- This is the core layer of an elastic arm that holds one end of a pulling strip in a tiny jumping robot. Stiff skins are bonded to both its faces, except at tight folds, which are locked with epoxy once folded.
- Datum: body fold line, Y outward, Z up from the body's film.
- The arm springs from the body at Y 2.6, on both sides of a window 1.3 wide. There the skins run on unbroken into the body, while a slit 0.1 wide parts this film from the body's. The window widens to 2.1 from Y 2.6 to 6.7 and ends at Y 9.3.
- The strip's rivet, in a 0.35 hole, crosses this film at Y 5.84, Z −1.67. The film there rises towards the fold line at 21°.
- These positions hold under a cold pull of 21.5 mN towards the fold line. At about 30 mN the arm should let the strip sink past the fold line.
- The unfolded layer must fit inside the window.
- Used over water, in air to 100 °C; 10 a year.

The rivet hangs 1.67 mm below a flat body, so the arm needs both a spring and a rigid drop.

One PET film of 0.023 mm does both. Its root ends are cut before pressing, because the skins run on over them and a later cut would sever the beams. The rest is laser cut in the pressed panel and then folded. Two beams, 3.4 mm long and 0.12 mm wide, lead to a 0.5 mm cross bar, and are drawn bent 14° under the cold pull. The film lies at their middle, where it adds almost no stiffness, so the skins set the release.

From the bar a post folds down 71°, and a lug turns in a further 116° to meet the strip. A brace folds back 150° from the bar's other edge, and its tab enters a slot in the post. This closes a triangle whose angles are set by the cut lengths. The lug has no brace, so its fold lies in a vee block of 64° while the epoxy cures. Without that epoxy the bare folds would be hinges, and the drop would not be rigid. All these folds have a radius of 0.1 mm at the film.

Laid flat, the lug ends at Y 9.03, which is 0.27 mm inside the window.

CAD program (build123d, mm):

```python
"""Trigger film. The core of a trigger and its anchor: part of the same pinned sheet as the hinge film until the release cut."""

from math import copysign, radians
from build123d import *

GLASS = 0.025
ADHESIVE = 0.0125  # acrylic sheet, tacked to the glass and cut with it, so that the fold gaps stay free of glue
FILM = 0.023
FOLD_R = 0.1  # middle of the film at a locked fold
WINDOW = 1.3
TILT = 21  # each half above level, cocked
BEAM_ROOT = 2.6
BEAM_LENGTH = 3.4
BEAM_WIDTH = 0.12  # the release cut trims it to suit the glass as measured
BEAM_BEND = 14  # under the pull of the cold actuator; the beams are made flat
CROSS_BAR = 0.5
FLAP_WIDTH = 1
POST_LENGTH = 1.2  # sets the actuator's height over the hinge film, which keeps the body cocked
POST_FOLD = 71
BRACE_WIDTH = 0.8
BRACE_FOLD = 150
TAB_WIDTH = 0.4
TAB_LEAD = 0.06  # chamfered, beyond the post
SLOT_PLAY = 0.015  # all round the tab
LUG_LENGTH = 1
LUG_CORNER = 0.3
RIVET_Y = 0.7  # along the lug
RIVET_HOLE = 0.35
PLATE = GLASS + ADHESIVE
FILM_Z = -FILM / 2
PLATE_Z = FILM / 2
SKIN = PLATE_Z + PLATE
BEAM_R = BEAM_LENGTH / radians(BEAM_BEND)
BEAM_X = (WINDOW + BEAM_WIDTH) / 2
BAR_WIDTH = WINDOW + 2 * BEAM_WIDTH
LUG_FOLD = 180 + TILT - BEAM_BEND - POST_FOLD  # the lug lies level
FROM_EDGE = (Align.CENTER, Align.MIN)


def past(edge, angle, radius=FOLD_R):
    """Where the laminate goes on after a fold about the X of `edge`; a positive angle folds up."""
    rise = copysign(radius, angle)
    return edge * Pos(0, 0, rise) * Rot(angle, 0, 0) * Pos(0, 0, -rise)


BEAM_EDGE = Pos(0, BEAM_ROOT)
BAR_AT = past(BEAM_EDGE, -BEAM_BEND, BEAM_R)
BRACE_EDGE = BAR_AT * Rot(0, 0, 180)
BRACE_AT = past(BRACE_EDGE, -BRACE_FOLD)
POST_EDGE = BAR_AT * Pos(0, CROSS_BAR)
POST_AT = past(POST_EDGE, -POST_FOLD)
LUG_EDGE = POST_AT * Pos(0, POST_LENGTH)
LUG_AT = past(LUG_EDGE, -LUG_FOLD)


def crossing(z):
    """How far along the brace, and how far down the post, the faces of both at height `z` meet."""
    brace = Plane(POST_AT.inverse() * BRACE_AT * Pos(0, 0, z))
    run = (z - brace.origin.Z) / brace.y_dir.Z
    return run, (brace.origin + brace.y_dir * run).Y


BRACE_LENGTH, SLOT_TOP = crossing(-SKIN)
TAB_END, SLOT_BOTTOM = crossing(SKIN)


def flap_outline(length, width=FLAP_WIDTH):
    with BuildSketch() as flap:
        Rectangle(width, length, align=FROM_EDGE)
    return flap.sketch


def post_outline():
    with BuildSketch() as post:
        Rectangle(FLAP_WIDTH, POST_LENGTH, align=FROM_EDGE)
        with Locations((0, SLOT_TOP - SLOT_PLAY)):
            Rectangle(TAB_WIDTH + 2 * SLOT_PLAY, SLOT_BOTTOM - SLOT_TOP + 2 * SLOT_PLAY, align=FROM_EDGE, mode=Mode.SUBTRACT)
    return post.sketch


def brace_outline():
    with BuildSketch() as brace:
        Rectangle(BRACE_WIDTH, BRACE_LENGTH, align=FROM_EDGE)
        Rectangle(TAB_WIDTH, TAB_END + TAB_LEAD, align=FROM_EDGE)
        chamfer(brace.vertices().group_by(Axis.Y)[-1], TAB_LEAD)
    return brace.sketch


def lug_outline():
    with BuildSketch() as lug:
        Rectangle(FLAP_WIDTH, LUG_LENGTH, align=FROM_EDGE)
        fillet(lug.vertices().group_by(Axis.Y)[-1], LUG_CORNER)
        with Locations((0, RIVET_Y)):
            Circle(RIVET_HOLE / 2, mode=Mode.SUBTRACT)
    return lug.sketch


def fold(edge, angle, width, radius=FOLD_R, places=(0,), z=FILM_Z, thickness=FILM):
    """The curved part of one layer, from `edge` through `angle`."""
    way = copysign(1, angle)
    with BuildPart() as curve:
        with BuildSketch(Plane(edge * Rot(90, 0, 0))):
            with Locations([(x, z) for x in places]):
                Rectangle(width, thickness, align=FROM_EDGE)
        revolve(axis=Axis((edge * Pos(0, 0, way * radius)).position, Plane(edge).x_dir * way), revolution_arc=abs(angle))
    return curve.part


def trigger_layer(z, thickness):
    """One layer of the two beams and their cross bar."""
    with BuildPart() as trigger:
        add(fold(BEAM_EDGE, -BEAM_BEND, BEAM_WIDTH, BEAM_R, (-BEAM_X, BEAM_X), z, thickness))
        extrude(BAR_AT * Pos(0, 0, z) * flap_outline(CROSS_BAR, BAR_WIDTH), amount=thickness)
    return trigger.part


with BuildPart() as film:
    add(trigger_layer(FILM_Z, FILM))
    add(fold(BRACE_EDGE, -BRACE_FOLD, BRACE_WIDTH))
    extrude(BRACE_AT * Pos(0, 0, FILM_Z) * brace_outline(), amount=FILM)
    add(fold(POST_EDGE, -POST_FOLD, FLAP_WIDTH))
    extrude(POST_AT * Pos(0, 0, FILM_Z) * post_outline(), amount=FILM)
    add(fold(LUG_EDGE, -LUG_FOLD, FLAP_WIDTH))
    extrude(LUG_AT * Pos(0, 0, FILM_Z) * lug_outline(), amount=FILM)

result = film.part
```
